When our small aircraft sits on water, an inflatable float pushes its frame up from below. We want a soft saddle between float and frame tube, so that the tube doesn't cut into the float's cloth.

The tube is level, 38 mm across, and runs across the craft. Its axis is 35 mm above the float's flat top. The saddle stays with the tube when the float is taken out, so it only rests on the float. The float's top is flat for at least 300 mm along the tube. Across the tube there are 50 mm on one side before the float drops away. At the rear saddle, the rim of an air valve on the float begins 41.5 mm from the tube's axis.

Three saddles carry the 261 kg craft for hours, with small rocking from waves. Its weight is centred 340 mm ahead of the rear saddle, and 340 and 570 mm behind the other two. So the rear one carries most: about 1,470 N, if the other two share the rest evenly. It gets wet and muddy and mustn't soak up water. Three per craft make 300 a year.

The rear saddle has to spread 1,470 N over cloth, so its base matters most. At 280 × 80 mm it presses with 1,470 / 22,400 = 0.07 MPa on average, and its edge stays 10 mm short of the drop and 1.5 mm short of the valve. The base corners are rounded to 20 mm, so that none digs in when the craft rocks.

Closed-cell foam takes up no water and yields enough to follow the cloth. I mould it in an open form under a flat lid. The lid forms the flat base, and sides that slope by 20° let the pad out of the form; they also widen the load's path toward the float.

A round groove of 19 mm radius takes the tube. There are 16 mm of foam under it, and the pad is 28 mm high, so its lips rise 12 mm up the tube's sides. I glue the pad on there, over a broad curved face, and the lips keep it from rolling out. How far the foam settles under a long load is still to be tested.

CAD program (OpenSCAD, mm):

```openscad
// Float pad.

$fn = 96;

TOP_Z = 440;
RAIL = [38, 2];
FLOAT_PAD = [280, 80, 28];  // saddles through which the float lifts the cage
FLOAT_PAD_R = 20;
FLOAT_PAD_SLOPE = 20;
FLOAT_TOP = 405;

eps = 1;

module pad_body() {
    inset = FLOAT_PAD[2] * tan(FLOAT_PAD_SLOPE);
    hull()
        for (x = [-1, 1], y = [-1, 1])
            translate([x * (FLOAT_PAD[0] / 2 - FLOAT_PAD_R), y * (FLOAT_PAD[1] / 2 - FLOAT_PAD_R), 0])
                cylinder(h = FLOAT_PAD[2], r1 = FLOAT_PAD_R, r2 = FLOAT_PAD_R - inset);
}

difference() {
    pad_body();
    translate([0, 0, TOP_Z - FLOAT_TOP])
        rotate([0, 90, 0])
            cylinder(h = FLOAT_PAD[0] + 2 * eps, r = RAIL[0] / 2, center = true);
}
```
